- A round cap in the front of a servo motor: it clamps the front bearing's outer ring and offers a seat for an optional 30 x 45 x 7 mm oil seal.
- Datum: the motor's mounting face, positive toward the machine.
- It drops into a bore of 101 H7, whose floor is at -6.5. Its front may reach +6. From +0.6 forward the bore widens to 107 for an O-ring of 4 mm cord.
- Bearing: outer ring 62 mm outside, front face at -6; its shield begins inside 52 mm.
- Shaft: 29.9 mm. A circlip turns with it, 39 mm across, from -6 to -4.5.
- Tapped M5 holes at radius 44, at 30, 150 and 270°; a blind 4.5 mm hole, 4.5 deep, at 90°.
- Forward push from the bearing: 98 N from the load and 90 N from a spring.
- Coolant spray in front. 20,000 a year.

Only the outer ring may be touched, so a nose with a 55 mm bore reaches back to -6 and the rest of the plate stops at -5, clear of the floor. A 48 mm relief inside the nose frees the circlip.

I die-cast it in A380 and turn both sides. Twelve pockets, 8 mm deep between thin ribs, leave a 3 mm floor and avoid a thick, porous disc. Three M5 screws at 2 N m give roughly 2 kN each, far above the 188 N push.

The rim is 100.95 mm, so it slides into its bore. A groove of 100.2 mm behind a 0.8 mm lip traps the O-ring while the plate goes in. A cast peg enters the blind hole and lines the screws up with their threads.

The seal's recess is 45 mm across and 7.5 deep, with a 32 mm hole for the shaft. Without the seal, that hole leaves a gap of about 1 mm all round the shaft, and coolant can run through it to the bearing, which has only a shield. Where coolant sprays, the seal isn't optional: it must be fitted before the motor runs. So each plate gets one, pressed in with its lip forward, and greased because no oil reaches it, before the plate goes over the shaft, and I bore the recess to 45 H8 to hold it. I ask the shaft's designer to harden the 29.9 mm length under the lip to at least 55 HRC, because coolant carries grit, and to grind it to Ra 0.2 to 0.8 µm without spiral marks, or the lip would wear and leak. The screw heads sink into counterbores 6.2 mm deep, with room for a sealing ring under each.

The part in CadQuery (millimetres):

```python
"""Bearing plate."""

import math
import cadquery as cq

STOCK = 0.5  # on cast faces that are machined
CORE_DRAFT = 3
LEAD_IN = 0.5
CLEAR = {2: 2.2, 3: 3.4, 4: 4.5, 5: 5.5, 6: 6.6}  # clearance holes
PILOT_H = 6
SEAL_DEPTH = 5.4
PLATE_D, PLATE_BACK, PLATE_PLAY = 101, -5, 0.05
SEAL_SEAT_D, SEAL_LIP = 100.2, 0.8  # the groove that traps the ring
RECESS_D, RECESS_DEPTH, SHAFT_HOLE = 45, 7.5, 32  # bored H8 for the 30 x 45 x 7 oil seal, which must be fitted where coolant sprays
POCKETS, POCKET_IN, POCKET_OUT, POCKET_DEPTH, POCKET_R, RIB_T = 12, 25.5, 46.5, 8, 2.5, 2.4
PLATE_SCREW_R, PLATE_SCREW_ANGLE, PLATE_CBORE, PLATE_SINK = 44, 30, 9.5, 6.2
SCREW_BOSS_R, EJECTOR_AT, EJECTOR_R = 7.2, 33.5, 3.8
NOSE_D, NOSE_BORE, RELIEF_D, RELIEF_Z = 66, 55, 48, -3.6  # the nose bears on the outer ring alone
PEG_D = 4
PEG_L = 5
PEG_ANGLE = 90
FRONT_SEAT = -6  # front face of the fixed bearing


def polar(radius, angle):
    return radius * math.cos(math.radians(angle)), radius * math.sin(math.radians(angle))


def circle_of(radius, count, first=0):
    return [polar(radius, first + 360 * k / count) for k in range(count)]


def lean(height, angle=CORE_DRAFT):
    return height * math.tan(math.radians(angle))


def half_section(points):
    """The (radius, z) outline of a round feature."""
    return cq.Workplane("XZ").polyline(points).close()


def band(r0, r1, z0, z1):
    return half_section([(r0, z0), (r1, z0), (r1, z1), (r0, z1)])


def boss(radius, z0, z1, angle=CORE_DRAFT):
    """Half section of a boss or core pin that narrows from z0 to z1."""
    return half_section([(0, z0), (radius, z0), (radius - lean(abs(z1 - z0), angle), z1), (0, z1)])


def rounds(section, places):
    """That half section turned about upright axes at each place."""
    one = section.revolve().val()
    return cq.Workplane().newObject([one.moved(cq.Location((x, y, 0))) for x, y in places])


PLATE_SCREWS = circle_of(PLATE_SCREW_R, 3, PLATE_SCREW_ANGLE)
PEG_AT = polar(PLATE_SCREW_R, PEG_ANGLE)


def pocket_cores(top, depth, draft):
    """The drafted cores between the ribs, from top downwards."""
    pockets = (
        cq.Sketch()
        .circle(POCKET_OUT + 0.3)
        .circle(POCKET_IN - 0.1, mode="s")
        .push([cq.Location((0, 0, 0), (0, 0, 1), 360 * k / POCKETS) for k in range(POCKETS // 2)])
        .rect(PLATE_D, RIB_T, mode="s")
        .reset()
        .parray(PLATE_SCREW_R, PLATE_SCREW_ANGLE, 360, 3)
        .circle(SCREW_BOSS_R, mode="s")
        .reset()
        .parray((EJECTOR_AT + PLATE_SCREW_R) / 2, PLATE_SCREW_ANGLE, 360, 3)
        .slot(PLATE_SCREW_R - EJECTOR_AT, 2 * EJECTOR_R, mode="s")
        .reset()
        .vertices()
        .fillet(POCKET_R)
        .reset()
    )
    cores = []
    for face in pockets.faces().vals():
        mouth = face.outerWire()
        floor = mouth.offset2D(-lean(depth, draft), "intersection")[0]
        cores.append(cq.Solid.makeLoft([mouth.moved(cq.Location((0, 0, top))), floor.moved(cq.Location((0, 0, top - depth)))]))
    return cq.Workplane().newObject(cores)


def plate_casting():
    front, rim = PILOT_H + STOCK, PLATE_D / 2 + STOCK
    back, nose, floor = PLATE_BACK, FRONT_SEAT - STOCK, PILOT_H - RECESS_DEPTH
    pocket_floor = PILOT_H - POCKET_DEPTH
    casting = half_section([(RECESS_D / 2 - 0.3, front), (rim, front), (rim + 0.3, back), (NOSE_D / 2 + 1.5, back), (NOSE_D / 2, nose), (NOSE_BORE / 2 + 0.3, nose),
                            (NOSE_BORE / 2, back), (RELIEF_D / 2 + 0.4, back), (RELIEF_D / 2, RELIEF_Z), (SHAFT_HOLE / 2 - 0.7, RELIEF_Z),
                            (SHAFT_HOLE / 2 - 0.4, floor + STOCK), (RECESS_D / 2 - 0.8, floor + STOCK)]).revolve()
    peg = half_section([(0, back), (PEG_D / 2, back), (PEG_D / 2 - 0.2, back - PEG_L + 0.6), (PEG_D / 2 - 0.8, back - PEG_L), (0, back - PEG_L)])
    return (
        casting.union(rounds(peg, [PEG_AT]))
        .cut(pocket_cores(front, POCKET_DEPTH + STOCK, 4))
        .faces(cq.selectors.BoxSelector((-PLATE_D, -PLATE_D, pocket_floor - 0.01), (PLATE_D, PLATE_D, pocket_floor + 0.01)))
        .edges()
        .fillet(1.5)
        .cut(rounds(boss(PLATE_CBORE / 2 - 0.2, front, PILOT_H - PLATE_SINK + STOCK, 4), PLATE_SCREWS))
        .cut(rounds(boss(CLEAR[5] / 2 - 0.2, PILOT_H - PLATE_SINK + STOCK, back, 4), PLATE_SCREWS))
    )


PLATE_R = (PLATE_D - PLATE_PLAY) / 2
SEAL_GROOVE = PILOT_H - SEAL_DEPTH, PILOT_H - SEAL_LIP
PLATE_FRONT = [(RECESS_D / 2 + 0.4, PILOT_H), (RECESS_D / 2, PILOT_H - 0.4), (RECESS_D / 2, PILOT_H - RECESS_DEPTH), (SHAFT_HOLE / 2, PILOT_H - RECESS_DEPTH), (SHAFT_HOLE / 2, RELIEF_Z - 0.6)]
PLATE_RIM = [(PLATE_R - LEAD_IN, PLATE_BACK), (PLATE_R, PLATE_BACK + LEAD_IN), (PLATE_R, PILOT_H)]

plate = (
    plate_casting()
    .cut(half_section([(0, RELIEF_Z - 0.6), *PLATE_FRONT[::-1], *PLATE_RIM[::-1], (PLATE_D, PLATE_BACK), (PLATE_D, PILOT_H + 2), (0, PILOT_H + 2)]).revolve())
    .cut(band(RELIEF_D / 2, NOSE_D / 2 + 2, FRONT_SEAT - 2, FRONT_SEAT).revolve())
    .cut(band(SEAL_SEAT_D / 2, PLATE_D, *SEAL_GROOVE).revolve())
    .copyWorkplane(cq.Workplane("XY", origin=(0, 0, PILOT_H)))
    .pushPoints(PLATE_SCREWS)
    .cboreHole(CLEAR[5], PLATE_CBORE, PLATE_SINK)
)

result = plate
```
